- Upper cover of a palm-sized folding quadcopter. It traps four swinging arms and should look like coloured metal.
- Datum: body centre, z from the ground, camera toward −y.
- Lower body: 30.4 mm square seam at z 15.7. Sockets Ø3.1 at (±16, ±16), floor z 12.2, each with a Ø1.6 hole from below (head seat z 11.2).
- Arm hubs on those axes: Ø8, top z 18.9, rising 0.45; guide hole Ø3.15. A Ø4.4 spring in each pushes up 2.3–2.7 N and needs a ceiling at z 19.45.
- Arms, 4.8 wide, top z 17.75 under the caps and 18.2 beyond them, must stop on the diagonal and 112° anticlockwise from it (front right 108°).
- Trim: octagon 15.8 across, foot z 21.2, Ø1.4 pegs at (0, ±4.4).
- Lens neck: Ø7.4, through the front wall at z 15.7.
- Rear switch lever: x −4.8, 1.3 wide, travel 1.5, top z 16.2.
- 200,000 a year.

The pivots settle this part. A post hangs from each cap's ceiling and tapers to Ø2.9 at its foot, which stands on the socket's floor. A 1.4 mm thread-forming screw from below can then pull the shell down without squeezing the hub. Its Ø1.1 pilot leaves 0.9 mm of wall at the foot.

Each hub turns in a pocket with 0.1 mm of play a side, under a Ø10 cap. The skirts round the pockets are cut away over the arm's swing, and the ends of each cut are its two stops.

The shell is injection-moulded in ABS, which takes a metal coat well. It is metallised and lacquered with the pivots masked, so that paint doesn't fill the play. Every hollow opens downward or upward, so the mould needs no slide. The lens and the switch sit in notches that are open at the seam. The trim's well is 16 mm across at its floor, with two Ø1.5 holes for the pegs.

CAD program (CadQuery, mm):

```python
"""Top shell."""

import math
import cadquery as cq

PIVOT = 16  # the fold axes stand on a square of twice this
FOLD_STOPS = (108, 112, 112, 112)  # each arm's swing from the diagonal to its folded stop; at 108 the front right arm's motor housing stays 1 mm off the lens
WALL = 1
ROOF = 0.9
PLAY = 0.1  # a side, between mouldings that move
DRAFT = 1
FINE_DRAFT = 0.6
SHUT_OFF = 3  # draft where the mould's halves pass each other
LEAD_IN = 0.2
BURY = 0.3  # how far a rib or a notch runs on into its wall
HALF = 15.2  # half the width at the seam
SEAM = 15.7
EAVES = 17.6
SHOULDER = 18.9  # foot of the ramps that lead to the caps
LEDGE = 19.3
CROWN = 22.5
WELL = 21.2  # floor of the well that holds the trim
INSIDE = HALF - WALL
HULL = [(SEAM, HALF, 14.2), (SHOULDER, HALF - (SHOULDER - SEAM) * math.tan(math.radians(DRAFT)), 9.8), (CROWN, 11.3, 6.6)]
HULL_ROUND = 0.6
WELL_SIDES = [(WELL, 8, 4.7), (CROWN, 9.2, 5.3)]
ROOM_LOW = [(SEAM, INSIDE, 10.55), (17.3, INSIDE - 0.03, 10.5), (LEDGE - ROOF, 13.35, 9.5)]
ROOM_HIGH = [(LEDGE - ROOF, 12, 10.85), (CROWN - ROOF, 10.8, 6.6)]
WELL_BACK = [(WELL - ROOF, 8.4, 4.9), (CROWN - ROOF, 9.6, 5.5)]
SCOOPS = [([(EAVES, 15.2, 8.9), (CROWN, 11.4, 6.1)], (3, 3.4)), ([(LEDGE, 12.65, 4.3), (CROWN, 11.45, 5.9)], (1.3, 3.2))]
COLLAR = [(4, 18.7), (5.3, 18.7), (6.2, 19.6)]  # dished neck round each cap: radius, height
BROW_W, BROW_TOP, BROW_BACK = 9, 20.35, 11
OUTLETS, OUTLET_W, OUTLET_TOP = (-1, 2.8, 6.6), 2.4, 16.8  # warm air from between the boards leaves through the rear wall
CAP_R, CAP_RIM, CAP_EDGE, CAP_TOP, CAP_ROUND = 5, 18.3, 20.25, 20.5, 0.8
CAP_ROOF = 19.45
SKIRT_R = 5.5
SKIRT_LIP = 0.6
DRUM_R = 4
POST_FOOT = 12.2
POST_R = 1.45
CLICK_LIFT = 0.45
HEADROOM = CLICK_LIFT + PLAY
NECK_FOOT = CAP_RIM - HEADROOM
WEB_W = 4.8
STAKE_Y = 4.4
STAKE_D = 1.4
SURROUND_NECK = 7.4
TONGUE_X = -4.8
FLIGHT_Z = 16.4
SWITCH_AT = (TONGUE_X, 11.7)
SWITCH_LEVER = (1.3, 2.5, 0.7)
SWITCH_TRAVEL = 1.5
SWITCH_ROOM = 0.3  # round its lever
SCREW_PILOT = 1.1


def lean(height, angle=DRAFT):
    """How far a drafted wall moves over a height."""
    return height * math.tan(math.radians(angle))


def pivots():
    """The four fold axes, each with its x along the open arm."""
    corners = [(-PIVOT, -PIVOT, 225), (PIVOT, -PIVOT, 315), (PIVOT, PIVOT, 45), (-PIVOT, PIVOT, 135)]
    return [cq.Location((x, y, 0), (0, 0, 1), angle) for x, y, angle in corners]


def quarters():
    """The four sides of the hull."""
    return [cq.Location((0, 0, 0), (0, 0, 1), angle) for angle in (0, 90, 180, 270)]


def repeated(solid, places):
    """Copies of a solid at several places."""
    return cq.Workplane(obj=cq.Compound.makeCompound([solid.val().moved(place) for place in places]))


def mirrored(half):
    """An outline that is symmetric about x, from its upper half."""
    return [(x, -y) for x, y in half] + half[::-1]


def stacked(layers):
    """A solid through outlines (height, corners) whose facets are true planes."""
    rings = [[(x, y, z) for x, y in corners] for z, corners in layers]
    facets = [rings[0], rings[-1]]
    for low, high in zip(rings, rings[1:]):
        facets += [(low[k - 1], low[k], high[k], high[k - 1]) for k in range(len(low))]
    faces = [cq.Face.makeFromWires(cq.Wire.makePolygon([cq.Vector(*c) for c in corners], close=True)) for corners in facets]
    return cq.Workplane(obj=cq.Solid.makeSolid(cq.Shell.makeShell(faces)))


def faceted(rows):
    """A solid through octagons."""
    return stacked([(z, [(a, -b), (a, b), (b, a), (-b, a), (-a, b), (-a, -b), (-b, -a), (b, -a)]) for z, a, b in rows])


def block(xs, ys, zs, angle):
    """A block between limits, drafted so that it narrows from the first height to the second."""
    return (
        cq.Workplane("XY", origin=(sum(xs) / 2, sum(ys) / 2, zs[0]))
        .rect(xs[1] - xs[0], ys[1] - ys[0])
        .extrude(zs[1] - zs[0], taper=angle)
    )


def about(middle, width):
    return middle - width / 2, middle + width / 2


def turned(profile):
    """A profile (radius, height) revolved about z."""
    return cq.Workplane("XZ").polyline(profile).close().revolve(360, (0, 0, 0), (0, 1, 0))


def pin(radius, z0, z1, angle=FINE_DRAFT):
    """A round pin that narrows by the draft from z0 to z1."""
    return turned([(0, z0), (radius, z0), (radius - lean(abs(z1 - z0), angle), z1), (0, z1)])


def swing_gap(stop, flanks, reach):
    """The sector that an arm's web sweeps, from its flanks' offsets by height; they are the open and the folded stop."""
    turn = math.radians(stop)
    layers = []
    for z, side in flanks:
        layers.append((z, [
            (-side / math.tan(turn / 2), -side),
            (reach, -side),
            (reach, reach * math.tan(turn / 2)),
            (reach * math.cos(turn) - side * math.sin(turn), reach * math.sin(turn) + side * math.cos(turn)),
        ]))
    return stacked(layers)


def upper_gaps(reach=7):
    flanks = [(z, WEB_W / 2 + lean(NECK_FOOT + PLAY - z, SHUT_OFF)) for z in (SEAM, CAP_RIM)]
    return [repeated(swing_gap(stop, flanks, reach), [place]) for place, stop in zip(pivots(), FOLD_STOPS)]


def lens_notch(reach=2 * WALL):
    """Seat of the lens surround, half in each shell."""
    return (
        cq.Workplane("XZ", origin=(0, BURY - INSIDE, SEAM))
        .circle(SURROUND_NECK / 2 + PLAY / 2)
        .extrude(reach)
    )


def switch_notch(end, reach=0.5):
    """Room for the switch's lever, from the seam up to a height."""
    return block(about(SWITCH_AT[0], SWITCH_LEVER[0] + SWITCH_TRAVEL + 2 * SWITCH_ROOM), (INSIDE - BURY, HALF + reach), (SEAM, end), SHUT_OFF)


def rear_notches(reach=0.5):
    """The switch's notch and the air outlets in the top shell's rim."""
    return [switch_notch(FLIGHT_Z + PLAY, reach), *[block(about(x, OUTLET_W), (INSIDE - BURY, HALF + reach), (SEAM, OUTLET_TOP), SHUT_OFF) for x in OUTLETS]]


def cap():
    """A pivot's domed cap with its lipped skirt."""
    side = CAP_R + lean(CAP_EDGE - SEAM, FINE_DRAFT)
    section = (
        cq.Sketch()
        .segment((0, CAP_TOP), (0, SEAM))
        .segment((SKIRT_R, SEAM))
        .segment((SKIRT_R - 0.05, SEAM + SKIRT_LIP))
        .segment((side, SEAM + SKIRT_LIP + 0.3))
        .segment((CAP_R, CAP_EDGE))
        .edge(cq.Edge.makeTangentArc(cq.Vector(0, CAP_TOP, 0), cq.Vector(1, 0, 0), cq.Vector(CAP_R, CAP_EDGE, 0)))
        .assemble()
        .vertices(cq.selectors.NearestToPointSelector((CAP_R, CAP_EDGE, 0)))
        .fillet(CAP_ROUND)
        .reset()
        .vertices(cq.selectors.NearestToPointSelector((SKIRT_R, SEAM + SKIRT_LIP, 0)))
        .fillet(0.3)
        .reset()
    )
    return cq.Workplane("XZ").placeSketch(section).revolve(360, (0, 0, 0), (0, 1, 0))


def top_room():
    """The hollow under the facets and the brow."""
    return (
        faceted(ROOM_LOW)
        .union(faceted(ROOM_HIGH))
        .cut(faceted(WELL_BACK))
        .union(block(about(0, BROW_W - 2 * WALL + 0.2), (-INSIDE, WALL - BROW_BACK), (SEAM, BROW_TOP - WALL), DRAFT))
    )


def make_top_shell():
    bore = DRUM_R + PLAY
    shell = faceted(HULL).edges().filter(lambda edge: edge.Center().z > LEDGE).fillet(HULL_ROUND)
    for back_wall, (out, side) in SCOOPS:
        scoop = stacked([(z, mirrored([(x, y), (x + out, y + side)])) for z, x, y in back_wall])
        shell = shell.cut(repeated(scoop, quarters()))
    collar = turned([*COLLAR, (COLLAR[-1][0], CAP_TOP), (COLLAR[0][0], CAP_TOP)])
    shell = (
        shell.cut(repeated(collar, pivots()))
        .cut(faceted(WELL_SIDES))
        .union(block(about(0, BROW_W + 0.15), (-HALF, -BROW_BACK), (SEAM, BROW_TOP), DRAFT))
        .union(repeated(cap(), pivots()))
        .cut(top_room())
    )
    # Pivots: swing gap, drum pocket and post
    for gap in upper_gaps():
        shell = shell.cut(gap)
    pocket = pin(bore + lean(CAP_ROOF - SEAM, FINE_DRAFT), SEAM, CAP_ROOF)
    shell = shell.cut(repeated(pocket, pivots())).union(repeated(post(), pivots()))
    stakes = (
        cq.Workplane("XY", origin=(0, 0, WELL))
        .pushPoints([(0, STAKE_Y), (0, -STAKE_Y)])
        .circle(STAKE_D / 2 + PLAY / 2)
        .extrude(-ROOF)
    )
    shell = shell.cut(stakes).cut(lens_notch())
    for notch in rear_notches():
        shell = shell.cut(notch)
    return shell


def post_radius(z):
    return POST_R + lean(z - POST_FOOT, FINE_DRAFT)


def post():
    """The drum turns on it, and it takes the screw that closes the shells."""
    return (
        pin(post_radius(CAP_ROOF), CAP_ROOF, POST_FOOT)
        .faces("<Z")
        .edges()
        .chamfer(LEAD_IN - PLAY / 2)
        .cut(pin(SCREW_PILOT / 2, POST_FOOT, CAP_ROOF - BURY))
    )


result = make_top_shell()
```
